Small flat parts of up to 100 g lie 20 mm deep in a slot 12 mm wide and 40 mm long, and this tool reaches in and grips them by suction. The part's face is at least 25 x 10 mm. The tool carries two bought 5 mm suction cups on hollow M4 studs, 4.5 mm long. It mounts on a flat, round-topped column 31 mm wide. From the mounting centre, the column has M3 threads at 11 mm to either side, with 5 mm centring sleeves, and a 3.3 mm vacuum port in the middle. The tool will brush against the slot's walls now and then in a dry hall, all day. Production is 200 a year.

A slot 12 mm wide leaves room for a blade, not a block. Mine is 10 mm wide and 29.2 mm high, and stands 27.5 mm out of a disc 31 mm across and 11 mm thick. I make it from stainless 303, turned, then milled: it rubs on the slot, and bare stainless has no coat to wear through. The price is about 125 g at the end of the arm.

The two cup threads in the tip are 13.9 mm apart, so the cups span 18.9 mm of the 25 mm face. Vacuum enters through the disc's centre inside an O-ring recess, meets a cross drilling from the blade's top edge, closed by an M4 plug, and reaches each cup through a 2 mm hole.

The blade's root has a 3.05 mm radius, the most that fits before the screw-head recesses. Shallow side grooves, a relief between the cups and four small holes in the tip complete it.

The part in FreeCAD (millimetres):

```python
"""Holder."""

import math
import FreeCAD as App
import Part
from FreeCAD import Vector

PITCH = {3: 0.5, 4: 0.7, 5: 0.8, 6: 1.0, 8: 1.25}
CLEAR = {3: 3.4, 4: 4.5, 5: 5.5, 8: 9.0}
SLEEVE = {7: (5.3, 3.0), 5: (3.2, 2.4)}  # centring sleeves by outside diameter: bore, length
RING_SEAT = (8.2, 1.15)
DRILL_POINT, JIG_POINT = 140, 118  # carbide drills on mill and lathe, steel drills in a jig
AIR_D = 3.3  # drilled air passages
UPRIGHT_W = 31.0
DISC_T, TOOL_L, TOOL_SCREW = 11.0, 38.5, 11.0
BLADE_W, BLADE_H, BLADE_R = 10.0, 29.2, 3.05
BLADE_GROOVES, GROOVE_Y, GROOVE_DEPTH = [(-9.8, 2.0), (0.0, 4.0), (9.8, 2.0)], 21.0, 0.4  # height, width
BLADE_AIR_Y, PORT_Z, INSERT_Z, DIMPLE_Z = 22.0, 9.3, -4.6, 0.8
BLADE_PINS = [(x, z) for x in (-3.0, 3.0) for z in (-7.2, -12.2)]
SIDES = {"+Y": -90, "-Y": 90, "+Z": 0}  # turn about x


def at(x, y, z, side="+Z"):
    """A place whose z axis looks out of that side."""
    return App.Placement(Vector(x, y, z), App.Rotation(Vector(1, 0, 0), SIDES[side]))


def on_y(y, points):
    return [(x, y, z) for x, z in points]


def drilled(d, depth):
    return [("drill", d, depth)]


def tapped(d, depth, on_to=None):
    pitch = PITCH[d]
    return [("drill", round(d - pitch, 1), on_to or depth + 3 * pitch), ("tap", d, depth)]


def sunk(d, depth):
    return [("flat", d, depth)]


def seat(d, depth):
    return [("seat", d, depth)]


def sleeve_seat(d=7):
    return seat(d, SLEEVE[d][1] / 2 + 0.1)


def lead_in(d, width=0.4):
    return [("chamfer", d + 2 * width, width)]


def cut_holes(shape, table):
    """Sinks a table of holes into the shape."""

    def sink(tool):
        tools = []
        for point in points:
            placed = tool.copy()
            placed.Placement = at(*point, side)
            tools.append(placed)
        return shape.cut(tools)

    for name, side, points, cuts, angle in table:
        for kind, d, depth in cuts:
            r = d / 2
            if kind == "chamfer":
                h = depth + 0.3
                shape = sink(Part.makeCone(r - h, r, h, Vector(0, 0, -h)))
                continue
            shape = sink(Part.makeCylinder(r, depth, Vector(0, 0, -depth)))
            if kind == "drill":
                h = r / math.tan(math.radians(angle / 2))
                shape = sink(Part.makeCone(0, r, h, Vector(0, 0, -depth - h)))
    return shape


TOOL_SINK, CUP_STUD = 3.3, 4.5
# name, side, points, cuts, drill point angle
TOOL_HOLES = [
    ("screws", "+Y", [(s * TOOL_SCREW, DISC_T, 0) for s in (-1, 1)], drilled(CLEAR[3], DISC_T + 0.5) + sunk(5.8, TOOL_SINK), DRILL_POINT),
    ("suction ports", "+Y", [(0, TOOL_L, z) for z in (INSERT_Z, PORT_Z)], tapped(4, CUP_STUD + 1.2) + drilled(2, TOOL_L - BLADE_AIR_Y), DRILL_POINT),
    ("part relief", "+Y", [(0, TOOL_L, DIMPLE_Z)], sunk(4.8, 0.8), DRILL_POINT),
    ("lead holes", "+Y", on_y(TOOL_L, BLADE_PINS), drilled(2, 6), DRILL_POINT),
    ("sleeves", "-Y", [(s * TOOL_SCREW, 0, 0) for s in (-1, 1)], sleeve_seat(5), DRILL_POINT),
    ("vacuum inlet", "-Y", [(0, 0, 0)], drilled(AIR_D, BLADE_AIR_Y) + seat(*RING_SEAT), DRILL_POINT),
    ("vacuum drilling", "+Z", [(0, BLADE_AIR_Y, BLADE_H / 2)], tapped(4, 4.2, on_to=BLADE_H / 2 - INSERT_Z + 1) + lead_in(4, 0.5), JIG_POINT),
]


def blade_groove(s, z, w):
    """A groove with a round inner end, open at the tip of the blade."""
    x, y, end, r = s * BLADE_W / 2, GROOVE_Y + w / 2, TOOL_L + w, w / 2
    low, high = Vector(x, y, z - r), Vector(x, y, z + r)
    arc = Part.Arc(high, Vector(x, GROOVE_Y, z), low).toShape()
    sides = Part.makePolygon([low, Vector(x, end, z - r), Vector(x, end, z + r), high])
    return Part.Face(Part.Wire([arc] + sides.Edges)).extrude(Vector(-s * GROOVE_DEPTH, 0, 0))


holder = Part.makeCylinder(UPRIGHT_W / 2, TOOL_L, Vector(0, 0, 0), Vector(0, 1, 0))

for x in (-BLADE_W / 2 - UPRIGHT_W, BLADE_W / 2):
    side_cut = Part.makeBox(UPRIGHT_W, TOOL_L, 2 * UPRIGHT_W, Vector(x, DISC_T, -UPRIGHT_W))
    upright_edges = [e for e in side_cut.Edges if e.BoundBox.ZLength > UPRIGHT_W]
    holder = holder.cut(side_cut.makeFillet(BLADE_R, upright_edges))

for z in (-BLADE_H / 2 - BLADE_W, BLADE_H / 2):
    holder = holder.cut(Part.makeBox(UPRIGHT_W, TOOL_L, BLADE_W, Vector(-UPRIGHT_W / 2, DISC_T, z)))

for s in (-1, 1):
    for z, w in BLADE_GROOVES:
        holder = holder.cut(blade_groove(s, z, w))

holder = cut_holes(holder, TOOL_HOLES)

result = holder.removeSplitter()
Part.show(result)
```
